A hand lever turns in the fork of an aluminium bracket on a motorcycle. Tightening the nut must not make the fork pinch it.

From the outer face of the first cheek, the bolt passes:
1. a cheek 4.75 mm thick with a 10 mm hole;
2. a 6.5 mm gap holding the lever's 6.3 mm tongue, bored 10 mm, with 5.7 mm of that bore bearing;
3. a second cheek 4.75 mm thick with a 6.2 mm hole;
4. an M6 nylon-insert nut, 6 mm high, tightened to 6 N m (about 5 kN).

The cheeks yield at 160 MPa. The lever loads the pivot with up to 400 N across the axis. Its end, 133 mm away, may rock 4 mm in all. The joint is greased but open to rain and mud. Yearly need: 100,000.

The nut's force has to go through one cheek only, so the bolt has a shoulder. Its 9.95 mm shank is 11.55 mm long: one cheek, the gap and 0.3 mm more. The shoulder lands on the second cheek while the 13 mm flange under the head stays 0.3 mm clear of the first.

After its chamfer the shoulder bears on 38 mm², so 5 kN gives 130 MPa, under the cheek's yield. The 0.05 mm of play in the bore lets the lever's end rock 2 × 0.05 / 5.7 × 133 = 2.3 mm.

Below the shoulder, 2.5 mm stays plain, so that no thread lies where the bolt is sheared. The total length of 23 mm brings the tip 0.7 mm past the nut.

At this volume the bolt is cold headed from 23MnB4 and its thread rolled. It is hardened to class 8.8, ground on the shank and zinc plated.

CAD program (CadQuery, mm):

```python
"""Pivot bolt. The origin is under the flange, 0.3 mm outside the first cheek's outer face, and the tip points to -z."""

import math

import cadquery as cq

M6 = 6
PAD_Z = 8
FORK_W = 6.5
PIVOT_D = 10
LEAD_IN = 0.3
CHAMFER = 0.6
HEAD_AF = 8
HEAD_H = 5.2
FLANGE_T = 0.9
FLANGE_RISE = 1.8
HEAD_GAP = 0.3  # under the pivot bolt's head, so that the nut cannot close the fork
SHANK_D, SHANK_L, PIVOT_FLANGE_D = PIVOT_D - 0.05, HEAD_GAP + PAD_Z + FORK_W / 2, 13
PIVOT_L = 23
DIMPLE_D, DIMPLE_H = 3.6, 0.4  # in the pivot bolt's tip

# Thread, shank and flange, whose underside is at z = 0
body = (
    cq.Workplane("XZ")
    .polyline([
        (0, DIMPLE_H - PIVOT_L),
        (DIMPLE_D / 2, -PIVOT_L),
        (M6 / 2 - CHAMFER, -PIVOT_L),
        (M6 / 2, CHAMFER - PIVOT_L),
        (M6 / 2, -SHANK_L),
        (SHANK_D / 2 - LEAD_IN, -SHANK_L),
        (SHANK_D / 2, LEAD_IN - SHANK_L),
        (SHANK_D / 2, 0),
        (PIVOT_FLANGE_D / 2, 0),
        (PIVOT_FLANGE_D / 2, FLANGE_T),
        (0, FLANGE_T + FLANGE_RISE),
    ])
    .close()
    .revolve(360, (0, 0, 0), (0, 1, 0))
    .edges("%CIRCLE")
    .edges(cq.selectors.RadiusNthSelector(-1))
    .fillet(0.3)
)

# Small hexagon head with its top corners turned off
head = (
    cq.Workplane("XY")
    .polygon(6, HEAD_AF / math.cos(math.pi / 6))
    .extrude(HEAD_H)
    .intersect(cq.Workplane(obj=cq.Solid.makeCone(HEAD_AF / 2 + HEAD_H, HEAD_AF / 2 - 0.1, HEAD_H)))
)

result = body.union(head)
```
